Between the roll pivot and the steering gear of a cart's axle there is a short gap that the arm must bridge.

Datum: the roll axis; x from the swing axis towards the axle, z up.

- At x 68 the arm is welded to a steel plate, 88 wide and 60 high, centred on the roll axis.
- At x 124 it is welded to a steel block, 84 wide, from z −22 to 23.
- A torsion bar on the roll axis, 18 mm thick and swelling to 25 mm at the block, must twist freely inside.
- An angle sensor's bracket stands on top at z 24, from x 97 to 129, held by two M5 screws at x 107, y ±18.
- When a wheel hits a kerb, the arm carries 1,080 N m about the vertical, 150 N m about the crosswise axis and 4.5 kN along its length.

400 a year.

The bar has to run through the middle, so a hollow section is the natural choice, and stock tube needs only a saw cut, two holes and a bevel at one end.

I take 80 × 40 × 3 mm tube in S355, 56 mm long, lying flat because the kerb bends it sideways. The sideways moment gives 1,080 N m / 13,100 mm³ = 82 MPa. The crosswise moment adds 17 and the direct force 7, about 106 MPa in all.

The 80 mm width leaves 4 mm at each side for a fillet weld on the plate. On the block it leaves only 2, and the flush top leaves none, so a 3 mm fillet does not fit there. That end therefore has a 2 mm bevel at 45° all round its outer edge, which the weld fills. Even if only the bevel fuses, the weld carries 106 × 3 / 2 = 160 MPa, under half of the steel's 355. On top it is ground flush, because the sensor's bracket passes 1 mm above the seam.

The tube's centre lies 3 mm above the roll axis. Its top is then flush with the block's, and the bar's thick end still clears the lower wall by 1.5 mm.

A 3 mm wall is thin for an M5 thread, so two 7 mm holes take blind rivet nuts. Their 1 mm heads bring the sensor's bracket to z 24.

CAD program (CadQuery, mm):

```python
"""Swing arm.

X runs from the cart's middle and Z from the ground: the swing axis is at x 140, the roll axis at z 231.
"""

import cadquery as cq

RIVET_NUT_HOLE = 7
TUBE_WALL = 3
WELD_BEVEL = 2  # at the block, which leaves no room for a fillet
ARM_W, ARM_H, ARM_Z, ARM_X, ARM_END = 80, 40, 234, 208, 264
ARM_TOP = ARM_Z + ARM_H / 2
SENSOR_SCREWS = [(247, -18), (247, 18)]


def bar(width, height, radius):
    return (
        cq.Workplane("YZ", origin=(ARM_X, 0, ARM_Z))
        .rect(width, height)
        .extrude(ARM_END - ARM_X)
        .edges("|X")
        .fillet(radius)
    )


bore = bar(ARM_W - 2 * TUBE_WALL, ARM_H - 2 * TUBE_WALL, TUBE_WALL)
screw_holes = (
    cq.Workplane("XY", origin=(0, 0, ARM_TOP))
    .pushPoints(SENSOR_SCREWS)
    .circle(RIVET_NUT_HOLE / 2)
    .extrude(5, both=True)
)

result = (
    bar(ARM_W, ARM_H, 2 * TUBE_WALL)
    .faces(">X")
    .edges()
    .chamfer(WELD_BEVEL)
    .cut(bore)
    .cut(screw_holes)
)
```
